This gear takes the drive from an upright shaft to a level wheel axle in a toy's steering frame.

Distances are along the axle from the upright shaft's axis, mm.

- Pinion on the upright shaft: acetal, 12 teeth, module 0.5, 3 to 6.6 above the axle's centre. The axle is to turn at 4/5 of its speed.
- Axle: steel, with a shoulder at 3.6, where ø2 slopes in at 45° to ø1.5, knurled. The gear is pressed on against the shoulder. The axle can slide a little endways in the frame.
- The frame's wall, beyond the gear, has its inner face at 7.5 and must take the gear's thrust. The axle passes through it.
- A housing round the gear leaves ø9.9 from 2.2 to 5.1, and ø4.7 from there to the wall.
- 28 mN m with the motor stalled, both directions.
- 100,000 a year; greased.

Four fifths of the speed of 12 teeth means 15. The shafts cross, so the teeth stand on the face of a disc, where the pinion may sit a little high or low without harm. PA6 runs well on acetal and stretches over a knurl without splitting.

The disc is 9.4 mm across and 1.2 mm thick. Its face lies 3.6 mm from the pinion's axis, level with the axle's shoulder, which places the gear on the axle. As the axle can slide, the depth of the mesh under load is set by the hub's end on the frame's wall.

At stall the teeth carry 28 / 3.75 = 7.5 N at their inner ends, where their slope of 20° pushes the gear outward with about 2.7 N. The slope grows to 41° at their outer ends, 4.67 mm out, where the push is 28 / 4.67 × tan 41° = 5.2 N. A 4 mm hub behind the disc passes this to the frame's wall. It ends at 7.35, with roughly 0.15 mm to spare, and the teeth back out of the mesh by that much. The hub also lengthens the 1.42 mm bore to 3.7 mm, which gives the press fit its grip.

CAD program (FreeCAD, mm):

```python
"""Axle crown. It is pressed up to the axle's shoulder, and its hub thrusts against the wall of the steering frame, which the names below call the turret."""

import math
import FreeCAD as App
import Part
from FreeCAD import Vector

DRAFT = 0.75
LEAD = 0.3  # lead-in chamfer of bores and pegs
MODULE, BACKLASH = 0.5, 0.05
SHAFT_TEETH = 12
AXLE_TEETH = 15
GEAR_WEB = 1.2
SHAFT_END_D = 1.5
KNURL_GRIP = 0.08
PRESSED_END_D = SHAFT_END_D - KNURL_GRIP
CROWN_PLAY = 0.15
TURRET_HALF = 8.8
TURRET_WALL = 1.4
AXLE_HUB_D = 4


def growth(root, tip):
    return abs(tip - root) * math.tan(math.radians(DRAFT))


def post(x, y, root, tip, d):
    """A drafted boss or bore, d across at its tip."""
    return Part.makeCone(d / 2 + growth(root, tip), d / 2, abs(tip - root), Vector(x, y, root), Vector(0, 0, tip - root))


def pin(x, y, low, high, d):
    return Part.makeCylinder(d / 2, high - low, Vector(x, y, low))


def lead_in(x, y, mouth, floor, d):
    """The chamfer at a hole's mouth."""
    return Part.makeCone(d / 2 + LEAD, d / 2 - LEAD, 2 * LEAD, Vector(x, y, mouth), Vector(0, 0, floor - mouth))


def bore(x, y, mouth, floor, d):
    """A straight hole with a lead-in."""
    return pin(x, y, min(mouth, floor), max(mouth, floor), d).fuse(lead_in(x, y, mouth, floor, d))


def half_tooth(teeth, r):
    """Half the angle that an involute tooth of 20 degrees fills at radius r."""
    pressure = math.radians(20)
    here = math.acos(min(MODULE * teeth / 2 * math.cos(pressure) / r, 1))
    return (math.pi / 2 - BACKLASH / MODULE) / teeth + math.tan(pressure) - pressure - math.tan(here) + here


def crown_size(teeth, pinion):
    """Radius of a crown gear's disc, and how far its face lies from the pinion's axis."""
    return MODULE * teeth / 2 + 0.7 + teeth / 55, MODULE * (pinion / 2 + 1.25)


def crown(teeth, pinion):
    """A crown gear that faces down on a pinion whose axis lies at z = 0, with a gap on +y."""
    pitch, small = MODULE * teeth / 2, MODULE * pinion / 2
    (disc, root), sections = crown_size(teeth, pinion), []
    for r in (pitch, disc - 0.05):
        rolling = r * pinion / teeth
        flank = math.tan(math.acos(small * math.cos(math.radians(20)) / rolling))
        half = math.pi * r / teeth - rolling * half_tooth(pinion, rolling) - BACKLASH
        tip = max(small - 0.9 * MODULE, rolling - (half - 0.09) / flank)
        side = [(half + (z - rolling) * flank, z) for z in (tip, root + 0.02)]
        points = [Vector(u, r, z) for u, z in side] + [Vector(-u, r, z) for u, z in side[::-1]]
        sections.append(Part.makePolygon(points + points[:1]))
    tooth = Part.makeLoft(sections, True, True)
    turned = [tooth.rotated(Vector(0, 0, 0), Vector(0, 0, 1), (k + 0.5) * 360 / teeth) for k in range(teeth)]
    return pin(0, 0, root, root + GEAR_WEB, 2 * disc).fuse(turned)


face, end = crown_size(AXLE_TEETH, SHAFT_TEETH)[1], TURRET_HALF - TURRET_WALL + 0.1 - CROWN_PLAY
gear = crown(AXLE_TEETH, SHAFT_TEETH)
gear = gear.fuse(post(0, 0, face + 0.5, end, AXLE_HUB_D))
gear = gear.cut(bore(0, 0, face, end, PRESSED_END_D))

result = gear
Part.show(result)
```
